The travelling bridge of a pipetting robot needs a beam between its two legs, 417 mm apart, on which a head slides 270 mm sideways. Depths are taken back from the head plate's rear face and heights from the lower rail's centreline. Two 9 mm rails are carried: the lower, 310 mm long, on a seat 20.5 mm deep, and the upper, 400 mm long, 53 mm higher on a seat 10 mm deep, with 20 mm wide carriages. A belt runs 14.5 mm deep between wheels 31 mm below the lower rail, 183 mm either side of the middle; one wheel, 16.2 mm across, is on a motor behind the beam that shifts 2.75 mm each way for tension. A front sheet needs a flat seat 4.5 mm deep, from 75 mm below to 42 mm above. Its twelve M3 screws sit 54 and 157 mm either side of the middle, 68 mm below and 33 mm above, and 203 mm either side, 58 mm below and 20 mm above. Each leg has three 5.5 mm holes at a depth of 20 mm: one 65 mm below, two 30 and 50 mm above. Seen from the front, the motor is on the left; its plate takes two M4 screws, 32 mm above and below the wheel's centre, and the other wheel runs on an M4 shoulder screw. M3 screws hold an end buffer 162 mm either side of the middle, 7 mm above, and a cable mount behind the beam, 60 mm left of the middle and 24 mm above. The head weighs up to 100 N, hanging 120 mm in front, so each rail takes 100 x 120 / 53 = 226 N. Yearly need: 150.

Two rails at different depths and a belt between them decide the section. I mill it from aluminium, 417 x 135 x 25 mm, with both rail seats facing forward so that they are cut in one clamping and come out parallel.

- **Channel:** 68 mm high and 16 mm deep, it holds the lower rail and the belt behind the front sheet. It leaves a 9 mm web and takes out 417 x 68 x 16 mm, or 1.2 kg that the bridge need not carry.
- **Upper step:** 18 mm high and 5.5 mm back from the front, it clears the upper carriage by 1 mm.
- **Strength:** the 45 mm band above the channel is at least 19.5 mm thick. Alone, on simple supports, it sees 226 x 417 / 4 / 2,850 = 8 N/mm².
- **Ends:** three M5 threads in each, one low and two high, spread over 115 mm.
- **Motor opening:** 25 x 22.5 mm. The wheel needs 16.2 + 5.5 = 21.7 mm along the belt.

The model, in build123d:

```python
"""Cross beam. x runs from the middle to the right, y back and z up.

The head plate's rear face is at y = 632, the lower rail's centreline at z = 426.
"""

from build123d import *

X, Y, Z = Vector(1, 0, 0), Vector(0, 1, 0), Vector(0, 0, 1)
CUT = Mode.SUBTRACT
SIDES = (1, -1)
PITCH = {1.6: 0.35, 2: 0.4, 2.5: 0.45, 3: 0.5, 4: 0.7, 5: 0.8, 6: 1, 8: 1.25}


def grid(xs, ys, zs):
    """Every point of the given coordinates; each may be one number or several."""
    xs, ys, zs = [v if hasattr(v, "__iter__") else [v] for v in (xs, ys, zs)]
    return [Vector(x, y, z) for x in xs for y in ys for z in zs]


def pair(half, middle=0):
    return middle + half, middle - half


def shift(points, by):
    return [p + by for p in points]


GUIDES = {5: (5, 3.6, 6, 12, 16, 8, 0, 2), 7: (7, 4.8, 8, 17, 30.8, 12, 13, 2),
          9: (9, 6.5, 10, 20, 40, 15, 16, 3), 15: (15, 10, 16, 32, 58.8, 25, 25, 3)}
ANCHOR_ARM = 12
LEG_X = 208.5
LEG_Z = (42, 486)
FACE_Y = 636.5
FACE_Z = (351, 468)
FACE_SCREWS = grid((*pair(54), *pair(157)), FACE_Y, (358, 459)) + grid(pair(203), FACE_Y, (368, 446))
WEB_Y, CHANNEL_Z, UPPER_SEAT = (652.5, FACE_Y + 25), (373, 441), 642
LEG_SCREWS = grid(0, 652, (361, 456, 476))
HEAD_RANGE = (-50, 220)
UPPER_Z = 479
LOWER_Z = 426
LOWER_RAIL = HEAD_RANGE[1] - HEAD_RANGE[0] + GUIDES[9][4]
UPPER_RAIL_HOLES, LOWER_RAIL_HOLES = range(-190, 191, 20), (-140, -40, 40, 140)
HEAD_BUFFER = (3.2, 14, 6)  # bore, diameter, height
HEAD_STOPS = pair((LOWER_RAIL + HEAD_BUFFER[1]) / 2)
CROSS_X = 183
CROSS_Z = 395
MOTOR_PLATE_SCREWS, BEAM_ANCHOR = grid(-CROSS_X, WEB_Y[1], pair(32, CROSS_Z)), Vector(-60, WEB_Y[1], 438)


def slab(axis, span, section, mode=Mode.ADD):
    """Extrudes a section in (y, z), (x, z) or (x, y) between two places along x, y or z."""
    plane, way = {"x": (Plane.YZ, X), "y": (Plane.XZ, Y), "z": (Plane.XY, Z)}[axis]
    return extrude(Pos(way * min(span)) * (plane * section), abs(span[1] - span[0]), dir=way, mode=mode)


def block(xs, ys, zs, mode=Mode.ADD):
    with Locations((sum(xs) / 2, sum(ys) / 2, sum(zs) / 2)):
        Box(*[abs(b - a) for a, b in (xs, ys, zs)], mode=mode)


def facing(at, way, across=None):
    return Plane(origin=at, z_dir=way, x_dir=across or (Y if abs(way.X) > 0.9 else X)).location


def rods(points, way, d, length, mode=Mode.ADD):
    with Locations([facing(p, way) for p in points]):
        Cylinder(d / 2, length, align=(Align.CENTER, Align.CENTER, Align.MIN), mode=mode)


def holes(points, way, d, depth):
    rods(points, way, d, depth, CUT)


def cones(points, way, d, depth):
    with Locations([facing(p, way) for p in points]):
        Cone(d / 2, 0, depth, align=(Align.CENTER, Align.CENTER, Align.MIN), mode=CUT)


def tapped(points, way, size, depth):
    """Blind threads, with the tap drill three pitches deeper."""
    core, deep = size - PITCH[size], depth + 3 * PITCH[size]
    holes(points, way, size, depth)
    holes(points, way, core, deep)
    cones(shift(points, way * deep), way, core, 0.3 * core)


def slots(axis, span, centres, length, width, angle=0):
    with BuildSketch() as sketch, Locations(centres):
        SlotOverall(length, width, rotation=angle)
    slab(axis, span, sketch.sketch, CUT)


with BuildPart() as p:
    block(pair(LEG_X), (FACE_Y, WEB_Y[1]), (FACE_Z[0], LEG_Z[1]))
    block(pair(LEG_X), (FACE_Y, WEB_Y[0]), CHANNEL_Z, CUT)
    block(pair(LEG_X), (FACE_Y, UPPER_SEAT), (FACE_Z[1], LEG_Z[1]), CUT)
    tapped(FACE_SCREWS, Y, 3, 6)
    tapped(grid(UPPER_RAIL_HOLES, UPPER_SEAT, UPPER_Z), Y, 3, 6)
    for d, xs, zs in ((3, LOWER_RAIL_HOLES, LOWER_Z), (3, HEAD_STOPS, LOWER_Z + 7), (4, CROSS_X, CROSS_Z)):
        holes(grid(xs, WEB_Y[0], zs), Y, d, 10)
    slots("y", WEB_Y, [(-CROSS_X, CROSS_Z)], 25, 22.5)  # lets the motor's pulley through
    holes(MOTOR_PLATE_SCREWS[:1], -Y, 4, 10)
    tapped(MOTOR_PLATE_SCREWS[1:], -Y, 4, 9)
    tapped([BEAM_ANCHOR + Z * ANCHOR_ARM], -Y, 3, 7)
    for s in SIDES:
        tapped(shift(LEG_SCREWS, X * s * LEG_X), X * -s, 5, 12)

result = p.part
```
